Everything that touches a wafer, 145 kg in all, stands on this floor, bolted to a tube frame on isolators; 40 a year. In x/y from the cabinet's left and rear faces, the frame (40 mm tubes at edges and threads) fills 45/50 to 1310/645 and 45/645 to 615/970, has M5 threads at x 65 and 595 (y 260, 560, 900) and x 920 and 1290 (y 200, 560), and M8 isolator bolts at 695/74, 1250/74, 69/172, 180/955, 460/955, 1250/623. Modules with M6 through holes: lifts (x 168 and 416, each ±82; y 777, 910), whose works hang down 118 wide from y 783 to 898; station (x 692, 757; y 360, 500); bridge (602/100, 732/100, 912/100, 1027/100, 652/135, 972/135). Tapped feet: M6 at x 212, 327, 462 (each ±12; y 104), 159/517, 407/517, 192/611, 532/611, 624/179; M8, 880 N in all and about 420 N on the last, at 1145/115, 860/240, 860/510, 1200/565. Eight cable looms pass, at 290/230, 125/600, 470/680, 520/140, 545/205, 800/440, 800/350 and 650/430, as do the service switches' cable at 540/815 and the tilter sensors' leads at 292/885 and 540/885. The switches' bracket has M4 through holes at 568/755 and 568/845. Three cable tie saddles are held by M3 screws at 385/684, 258/931 and 506/931.

The modules hand wafers to each other within a few millimetres, so they need one flat face with all their holes cut in one setting. I mill it from 10 mm 6061 plate. It weighs about 24 kg, where steel would weigh 69.

Ten millimetres gives M6 ten turns of thread, so modules with through holes screw straight in. Those with tapped feet get clearance holes and are screwed from below. The M5 heads are sunk 5.5 mm to lie under the surface.

The heaviest feet stand within 40 mm of a tube. Taking a 100 mm wide strip as a cantilever, 420 x 40 / 1,667 = 10 MPa.

Each lift has an opening of 140 x 133 mm with 8 mm corners, which clears its works by 11 mm at the sides and at least 6 front and rear. The looms get 50 mm holes, the switches' cable one of 24 mm and the tilter sensors' leads 16 mm each, all chamfered 1.5 mm so that the edge does not cut them. Three M10 threads take lifting eyes.

The part in build123d (millimetres):

```python
"""Deck plate."""

from dataclasses import dataclass, replace
from build123d import *

DECK_Z = 750
PORT_X = {"A": 416, "B": 168}
CASSETTE_Y = 815
STATION_X, TURN_Y, TURN_R = 672, 430, 135
MACRO_Y, ALIGNER_Y = TURN_Y + TURN_R, TURN_Y - TURN_R
PARK_X = (PORT_X["A"] + PORT_X["B"]) / 2
OPTIC_X, OPTIC_Y = 1050, 340
PITCH = {2.5: 0.45, 3: 0.5, 4: 0.7, 5: 0.8, 6: 1, 8: 1.25, 10: 1.5}
CLEARANCE = {2.5: 2.9, 3: 3.4, 3.5: 3.9, 4: 4.5, 5: 5.5, 6: 6.6, 8: 9, 10: 11}
CAP_HEAD = {2.5: 4.5, 3: 5.5, 3.5: 8, 4: 7, 5: 8.5, 6: 10, 8: 13}
X, Y, Z = Vector(1, 0, 0), Vector(0, 1, 0), Vector(0, 0, 1)
HERE = Location()
ADD = Mode.ADD
CUT = Mode.SUBTRACT


def both(half):
    return -half, half


def mid(span):
    return sum(span) / 2


def grid(xs, ys, zs):
    """Every point with one of these x, y and z; each is a number or several."""
    xs, ys, zs = ([v] if isinstance(v, (int, float)) else v for v in (xs, ys, zs))
    return [(x, y, z) for x in xs for y in ys for z in zs]


def facing(origin, z_dir, x_dir=None):
    return Location(Plane(origin=origin, x_dir=x_dir, z_dir=z_dir))


def point_in(at, point):
    return (at * Pos(*point)).position


def way_in(at, way):
    return point_in(at, way) - at.position


def rod(starts, way, d, length, mode=ADD):
    """A cylinder from one point, or from each of a list."""
    with Locations(*[facing(p, way) for p in (starts if isinstance(starts, list) else [starts])]):
        Cylinder(d / 2, length, align=(Align.CENTER, Align.CENTER, Align.MIN), mode=mode)


def bore(starts, way, d, depth):
    rod(starts, way, d, depth, CUT)


def across(axis, span):
    """The sketch plane square to an axis; its u and v are the other two axes in the order x, y, z."""
    return {"x": Plane.YZ.offset(span[0]), "y": Plane.XZ.offset(-span[1]), "z": Plane.XY.offset(span[0])}[axis]


def prism(axis, outline, span, mode=ADD):
    """An outline of (u, v) or (u, v, corner radius), drawn out along an axis."""
    with BuildSketch(across(axis, span)) as section:
        Polygon(*[corner[:2] for corner in outline], align=None)
        for u, v, radius in (corner for corner in outline if len(corner) == 3):
            fillet(section.vertices().sort_by_distance((u, v, 0))[0], radius)
    extrude(section.sketch, span[1] - span[0], dir=across(axis, span).z_dir, mode=mode)


def slab(axis, u, v, span, radius, mode=ADD):
    """A rectangle with round corners, drawn out along an axis."""
    prism(axis, [(u[0], v[0], radius), (u[1], v[0], radius), (u[1], v[1], radius), (u[0], v[1], radius)], span, mode)


@dataclass
class Screws:
    """Like screws: `heads` lie on the outer face, `way` points out of it, `grip` is the thickness clamped, `sink` the counterbore."""
    d: float
    length: float
    heads: list
    way: Vector
    grip: float
    sink: float = 0
    kind: str = "Cap screw"

    @property
    def piece(self):
        return f"{self.kind} {'' if self.kind == 'Tapping screw' else 'M'}{self.d:g}x{self.length:g}"

    def at_depth(self, depth):
        return [Vector(*head) - self.way * depth for head in self.heads]

    def moved(self, at):
        return replace(self, heads=[point_in(at, head) for head in self.heads], way=way_in(at, self.way))

    def seen_from(self, at):
        return self.moved(at.inverse())


def buttons(d, length, heads, way, grip):
    return Screws(d, length, heads, way, grip, kind="Button screw")


def anchor(at, out):
    """The screw of a tie saddle that stands on this point."""
    return buttons(3, 6, [Vector(*at) + out * 1.5], out, 1.5)


def clear(*sets):
    """Clearance holes and counterbores in the piece that the screws clamp."""
    for s in sets:
        bore(s.at_depth(0), -s.way, CLEARANCE[s.d], s.grip)
        if s.sink:
            bore(s.at_depth(0), -s.way, CAP_HEAD[s.d] + (0.5 if s.d < 4 else 1), s.sink)


def tap(*sets, depth=None):
    """Tapped holes, to four pitches past the tip unless a depth is given; pilot holes for tapping screws."""
    for s in sets:
        reach = s.sink + s.length - s.grip
        if s.kind == "Tapping screw":
            bore(s.at_depth(s.grip), -s.way, 2.8, reach)
        else:
            bore(s.at_depth(s.grip), -s.way, s.d, depth or reach + 4 * PITCH[s.d])


DECK_T = 10


def from_below(points, d=6, length=20, grip=DECK_T):
    """Screws that come up through the deck plate."""
    return Screws(d, length, [(x, y, -DECK_T) for x, y, *_ in points], -Z, grip)


@dataclass
class Tube:
    """Like lengths of rectangular tube, each given by the x, y and z spans that it fills."""
    axis: str
    wall: float
    boxes: list
    vented: bool = False  # welded shut at both ends

    def place(self, box):
        start = [span[0] if name == self.axis else mid(span) for name, span in zip("xyz", box)]
        return Pos(*start)

    @property
    def places(self):
        return [self.place(box) for box in self.boxes]

    @property
    def corner(self):
        return 2 * self.wall

    @property
    def length(self):
        start, finish = self.boxes[0]["xyz".index(self.axis)]
        return finish - start

    @property
    def half_section(self):
        return [(span[1] - span[0]) / 2 for name, span in zip("xyz", self.boxes[0]) if name != self.axis]

    def ends(self, side):
        """On the near (-1) or far (1) end of each length, z outward."""
        along, x_dir = {"x": (X, Y), "y": (Y, X), "z": (Z, X)}[self.axis]
        return [at * facing(along * self.length * (side > 0), along * side, x_dir) for at in self.places]

    def make(self, pilots=(), holes=()):
        length, (u, v) = self.length, self.half_section
        with BuildPart() as part:
            slab(self.axis, both(u), both(v), (0, length), self.corner)
            slab(self.axis, both(u - self.wall), both(v - self.wall), (0, length), self.corner - self.wall, CUT)
            if self.vented:
                bore(*{"x": ((VENT_AT, 0, -v), Z), "y": ((0, VENT_AT, -v), Z), "z": ((0, -v, 3 * VENT_AT), Y)}[self.axis], VENT_D, self.wall)
            tap(*[s.seen_from(self.places[0]) for s in pilots])
            clear(*[s.seen_from(self.places[0]) for s in holes])
        return part.part


VENT_D, VENT_AT = 4, 16
TOP_Z = (600, 640)
DECK_TUBE_Z = (670, DECK_Z - DECK_T)
DECK_X, DECK_Y = (45, 615, 1310), (50, 645, 970)  # its edges: the deck is cut back over the knee room
DECK = {
    "Deck rear beam": Tube("x", 3, [((DECK_X[0], DECK_X[2]), (DECK_Y[0], DECK_Y[0] + 40), DECK_TUBE_Z)]),
    "Deck long beam": Tube("y", 5, [((x, x + 40), (DECK_Y[0] + 40, DECK_Y[2] - 40), DECK_TUBE_Z) for x in (DECK_X[0], DECK_X[1] - 40)]),
    "Deck front beam": Tube("x", 3, [(DECK_X[:2], (DECK_Y[2] - 40, DECK_Y[2]), DECK_TUBE_Z)]),
    "Deck knee beam": Tube("x", 3, [(DECK_X[1:], (DECK_Y[1] - 40, DECK_Y[1]), DECK_TUBE_Z)]),
    "Deck short beam": Tube("y", 5, [((x, x + 40), (DECK_Y[0] + 40, DECK_Y[1] - 40), DECK_TUBE_Z) for x in (900, DECK_X[2] - 40)]),
}
DECK_SCREWS = {beam: Screws(5, 10, grid([mid(box[0]) for box in DECK[beam].boxes], ys, DECK_Z), Z, DECK_T, 5.5)
               for beam, ys in (("Deck long beam", (260, 560, 900)), ("Deck short beam", (200, 560)))}
SEAT_T = 8  # tapped seats, welded on the top rails
SEAT_TOP = TOP_Z[1] + SEAT_T
ISOLATORS = {  # by the top rail that they stand on
    "rear": [Pos(x, 74, SEAT_TOP) for x in (695, 1250)], "cross": [Pos(69, 172, SEAT_TOP) * Rot(0, 0, 90)],
    "front": [Pos(x, 955, SEAT_TOP) for x in (180, 460)], "knee": [Pos(1250, 623, SEAT_TOP)]}
ISOLATOR_TOP = Screws(8, 90, [(0, 0, DECK_Z - SEAT_TOP)], Z, DECK_Z - DECK_TUBE_Z[0])
CABLE_HOLES = {"feeders": (290, 230), "traverse": (125, 600), "hand lift": (470, 680), "light guide": (520, 140), "bridge": (545, 205),
               "station": (800, 440), "lifts": (800, 350), "spindles": (650, 430)}
CABLE_HOLE_D, CABLE_HOLE_CHAMFER = 50, 1.5
SWITCH_HOLE, SWITCH_HOLE_D = (540, 815), 24
DECK_OUTLINE = [(DECK_X[0], DECK_Y[0]), (DECK_X[2], DECK_Y[0]), (DECK_X[2], DECK_Y[1]), (DECK_X[1], DECK_Y[1], 8), (DECK_X[1], DECK_Y[2]), (DECK_X[0], DECK_Y[2])]
ELEVATOR_OPENINGS = [[(x + dx, CASSETTE_Y + dy, 8) for dx, dy in ((-70, -38), (70, -38), (70, 95), (-70, 95))] for x in PORT_X.values()]
DECK_EYES = [(120, 300), (540, 720), (1230, 300)]  # M10 lifting eyes


def on_isolators(screws, *rows):
    return replace(screws, heads=[point_in(at, head) for row in rows or ISOLATORS for at in ISOLATORS[row] for head in screws.heads])


DECK_AT = Pos(0, 0, DECK_Z)
SWITCH_AT = Pos(580, 800, DECK_Z)
SWITCH_DECK_SCREWS = Screws(4, 12, grid(-12, both(45), 2), Z, 2)
ELEVATOR_AT = {port: Pos(x, CASSETTE_Y, DECK_Z) for port, x in PORT_X.items()}
ELEVATOR_T = 12  # thickness of the lift's own base plate, which stands on the deck
ELEVATOR_DECK_SCREWS = Screws(6, 20, grid(both(82), (-38, 95), ELEVATOR_T), Z, ELEVATOR_T)
TILTER_LOOP_Y, TILTER_HOLE, TILTER_HOLE_D = 116, (124, 70), 16  # the tilter sensor's lead hangs in a loop and goes through the deck
TILTER_HOLES = [(x + TILTER_HOLE[0], CASSETTE_Y + TILTER_HOLE[1]) for x in PORT_X.values()]
TILTER_DECK_ANCHOR = anchor((90, TILTER_LOOP_Y, 0), Z)
LOADER_Y = 70
LOADER_AT = Pos(PARK_X, LOADER_Y, DECK_Z)
LOADER_LEGS = grid((-80, 35, 170), 28, 0)
LOADER_DECK_SCREWS = from_below([(x + dx, y + 6) for x, y, _ in LOADER_LEGS for dx in both(12)])
FEEDER_AT = {port: Pos(x, MACRO_Y, DECK_Z) for port, x in PORT_X.items()}
FEEDER_LEG = (-9, -48)
TRAVERSE_AT = Pos(PARK_X, MACRO_Y, DECK_Z)
TRAVERSE_LOOP_Y = 119  # its hoses roll between the bed and the wafers of a lowered cassette
TRAVERSE_LEGS = grid((-100, 240), 46, 0)
TRAVERSE_DECK_ANCHOR = anchor((93, TRAVERSE_LOOP_Y, 0), Z)
STATION_AT = Pos(STATION_X, TURN_Y, DECK_Z)
STATION_T = 10
STATION_DECK_SCREWS = Screws(6, 18, grid((20, 85), both(70), STATION_T), Z, STATION_T)
BRIDGE_AT = Pos(STATION_X, ALIGNER_Y, DECK_Z)
BRIDGE_BASE_Z = (28, 42)
BRIDGE_FEET = grid((-70, 60, 240, 355), -195, 0) + grid((-20, 300), -160, 0)
BRIDGE_DECK_SCREWS = Screws(6, 50, [(x, y, BRIDGE_BASE_Z[1]) for x, y, _ in BRIDGE_FEET], Z, BRIDGE_BASE_Z[1])
EDGE_LAMP = (-48, -92)
LINE_WINDOW_Y = (8, 40)
EDGE_SENSOR_LEG = (EDGE_LAMP[0], EDGE_LAMP[1] - mid(LINE_WINDOW_Y))  # its window lies under the lamp, across the wafer's edge
STAGE_AT = Pos(OPTIC_X, OPTIC_Y, DECK_Z)
STAGE_BASE_Z = (50, 100)
STAGE_PADS = [(95, -225), (-190, -100), (-190, 170), (150, 225)]
STAGE_DECK_SCREWS = from_below(STAGE_PADS, 8, 90, DECK_T + STAGE_BASE_Z[0])

def local(screws, datum):
    return screws.moved(datum).seen_from(DECK_AT)

with BuildPart() as part:
    prism("z", DECK_OUTLINE, (-DECK_T, 0))
    bore([(x, y, 0) for x, y in CABLE_HOLES.values()], -Z, CABLE_HOLE_D, DECK_T)
    bore((*SWITCH_HOLE, 0), -Z, SWITCH_HOLE_D, DECK_T)
    bore([(x, y, 0) for x, y in TILTER_HOLES], -Z, TILTER_HOLE_D, DECK_T)
    chamfer([edge for edge in part.edges().filter_by(GeomType.CIRCLE) if edge.is_closed], CABLE_HOLE_CHAMFER)
    for port, opening in zip(PORT_X, ELEVATOR_OPENINGS):
        prism("z", opening, (-DECK_T, 0), CUT)
        tap(local(ELEVATOR_DECK_SCREWS, ELEVATOR_AT[port]), depth=DECK_T)
        clear(local(from_below([FEEDER_LEG]), FEEDER_AT[port]))
        tap(local(TILTER_DECK_ANCHOR, ELEVATOR_AT[port]), depth=DECK_T)
    bore([(x, y, 0) for x, y in DECK_EYES], -Z, 10, DECK_T)
    clear(local(on_isolators(ISOLATOR_TOP), HERE), local(LOADER_DECK_SCREWS, LOADER_AT), local(from_below(TRAVERSE_LEGS), TRAVERSE_AT),
          local(from_below([EDGE_SENSOR_LEG]), BRIDGE_AT), local(STAGE_DECK_SCREWS, STAGE_AT))
    clear(*[local(screws, HERE) for screws in DECK_SCREWS.values()])
    tap(local(TRAVERSE_DECK_ANCHOR, TRAVERSE_AT), depth=DECK_T)
    tap(local(STATION_DECK_SCREWS, STATION_AT), local(BRIDGE_DECK_SCREWS, BRIDGE_AT), local(SWITCH_DECK_SCREWS, SWITCH_AT), depth=DECK_T)

result = part.part
```
